Four elastic cords come back from the fingers and must end side by side on a padded wrist cuff. Please design what holds their ends.

Each cord is doubled, two strands of 1.5 mm, and ends in a stopper knot 5.5 mm across and 3.4 long. A knot may pull 5 N toward the hand, and the wearer's length is set by where it is tied, so knots must lift out easily.

The part lies on the back of the cuff. Take x = 0 at the rear edge of a cloth patch that covers it, x toward the hand. The patch runs to x = 26 and closes over the cords from above. Behind x = 0 there are 9 mm of cuff for part and knots. Across, the cuff is flat for 21 mm and then falls away at 21 mm radius.

The pull has to pass into soft cloth. Indoor wear, 100 a year.

Four knots need four stops that let go upward, and a bed that keeps the strands apart. I print it in PA12 powder, lying on its base, sewn down through holes.

Each channel is 3.6 mm wide: two strands take 3 mm, and a 5.5 mm knot can't follow. With 2.7 mm ribs the pitch is 6.3 mm, so neighbouring knots have 0.8 mm between them. The plate comes to 27.9 mm wide, and its edges overhang the cuff's flat by only 3.5 mm.

The channels run out through a rail at the rear, 2.5 mm thick and 5 high, as open notches. Even without the rib in front, a post sees about 5 x 1.7 / 2.8 = 3 MPa. Rail and knot together use 5.9 of the 9 mm.

The ribs stop at 3.4 mm, where the patch closes the channels. Sixteen 1.2 mm holes in the 1.2 mm floor spread the pull over many stitches. The upper edges at rail and front are rounded.

CAD program (OpenSCAD, mm):

```openscad
// Anchor plate. Four channels for the fingers' cords, whose stoppers pull on a notched rail; x = 0 at the pocket's rear edge.

$fn = 96;

POCKET_LENGTH = 26;
PLATE_THICK = 1.2;
RIB_HEIGHT = 2.2;
RIB_WIDTH = 2.7;
CHANNEL_WIDTH = 3.6;
RAIL_THICK = 2.5;
RAIL_HEIGHT = 5;
STITCH_D = 1.2;
CHANNEL_PITCH = CHANNEL_WIDTH + RIB_WIDTH;
PLATE_WIDTH = 4 * CHANNEL_PITCH + RIB_WIDTH;
EDGE_R = 0.8;
eps = 0.01;

top = PLATE_THICK + RIB_HEIGHT;

// Rounded along the top; the cut at y = 0 leaves the bottom corners sharp
module side() {
    intersection() {
        offset(r = EDGE_R) offset(delta = -EDGE_R)
            polygon([
                [-RAIL_THICK, -2 * EDGE_R],
                [POCKET_LENGTH, -2 * EDGE_R],
                [POCKET_LENGTH, top],
                [0, top],
                [0, RAIL_HEIGHT],
                [-RAIL_THICK, RAIL_HEIGHT]
            ]);
        translate([-RAIL_THICK - 1, 0])
            square([RAIL_THICK + POCKET_LENGTH + 2, RAIL_HEIGHT + 1]);
    }
}

difference() {
    rotate([90, 0, 0])
        linear_extrude(height = PLATE_WIDTH, center = true)
            side();

    for (j = [-1.5 : 1.5]) translate([0, j * CHANNEL_PITCH, 0]) {
        translate([-RAIL_THICK - 1, -CHANNEL_WIDTH / 2, PLATE_THICK])
            cube([RAIL_THICK + POCKET_LENGTH + 2, CHANNEL_WIDTH, RAIL_HEIGHT]);

        // Holes for the stitches that carry the cords' pull into the cuff
        for (i = [-1.5 : 1.5])
            translate([POCKET_LENGTH / 2 + i * POCKET_LENGTH / 4, 0, -eps])
                cylinder(d = STITCH_D, h = PLATE_THICK + 2 * eps);
    }
}
```
